We need the piece that ties the hip bearing of a knee exercise machine to its base, 1,000 a year. Measured from the line through two upright 8 mm steel posts, which stand 66 mm apart and have ends 3 mm long to be fixed in this piece, the bearing block rests on it from 24 mm hipward to 8 mm footward and is 86 mm wide; the base offers four M4 threads, 68 mm apart across, at 136 and 176 mm footward, reached from below through its 1.5 mm floor. There are 5 mm between that floor and the bed, and the bearing's axle, 9 mm above this piece, pushes along the machine with up to 820 N.

With 5 mm of height, this is a flat plate: 4 mm S235, laser cut, 215 × 86 mm, which leaves 1 mm underneath for thin pads. The width is the bearing block's, so the block is carried over its whole face.

The 820 N acts 11 mm above the plate's middle and bends it with 9 N m. Across the post holes 70 mm of width remain: 9,000 / (70 × 4² / 6) = 48 MPa, far below yield.

The posts go into two reamed 8 mm holes. Their 3 mm ends stop 1 mm short of the underside, and that recess takes a plug weld from beneath. The four M4 holes are countersunk from below, so no screw head stands out toward the bed. Each screw sees about 205 N. Corners have a 4 mm radius, and the plate is powder coated with its posts in place. The posts' shanks and threaded ends are masked: the bearing block's 8 mm holes clear the shanks by only 0.03 mm all round, less than the coat's thickness.

CAD program (OpenSCAD, mm):

```openscad
/*
Hip tongue. X runs footward from its hip end, 24 mm hipward of the line through the posts; Z runs up from its underside.

HIP, TONGUE_SCREWS and TONGUE_END are places on the machine, whose zero is 4 mm hipward of that line; HIP_BLOCK_X0 and HIP_SCREW_X are from the axle.
*/

$fn = 96;
eps = 0.01;

SIDES = [-1, 1];  // right, left
RAIL_W = 80;
LEDGE_W = 12;
PORT_Y = (RAIL_W - LEDGE_W) / 2;
TONGUE_SCREWS = [140, 180];
HIP = [-7, 14];
HIP_BLOCK_X0 = -13;
HIP_BLOCK_W = 86;
HIP_SCREW_X = 11;
HIP_SCREW_Y = 33;
POST_D = 8;
TONGUE_T = 4;
TONGUE_END = 195;

// Through hole, countersunk at 90 degrees from the underside
module countersunk_hole(r, head_r) {
    translate([0, 0, -eps])
        cylinder(r = r, h = TONGUE_T + 2 * eps);
    translate([0, 0, -eps])
        cylinder(r1 = head_r + eps, r2 = r, h = head_r - r + eps);
}

module tongue() {
    difference() {
        linear_extrude(TONGUE_T)
            offset(r = 4) offset(delta = -4)
                translate([0, -HIP_BLOCK_W / 2])
                    square([TONGUE_END - HIP[0] - HIP_BLOCK_X0, HIP_BLOCK_W]);

        for (s = SIDES)
            translate([HIP_SCREW_X - HIP_BLOCK_X0, s * HIP_SCREW_Y, -eps])
                cylinder(d = POST_D, h = TONGUE_T + 2 * eps);

        for (x = TONGUE_SCREWS, s = SIDES)
            translate([x - HIP[0] - HIP_BLOCK_X0, s * PORT_Y, 0])
                countersunk_hole(2.25, 4.5);
    }
}

tongue();
```
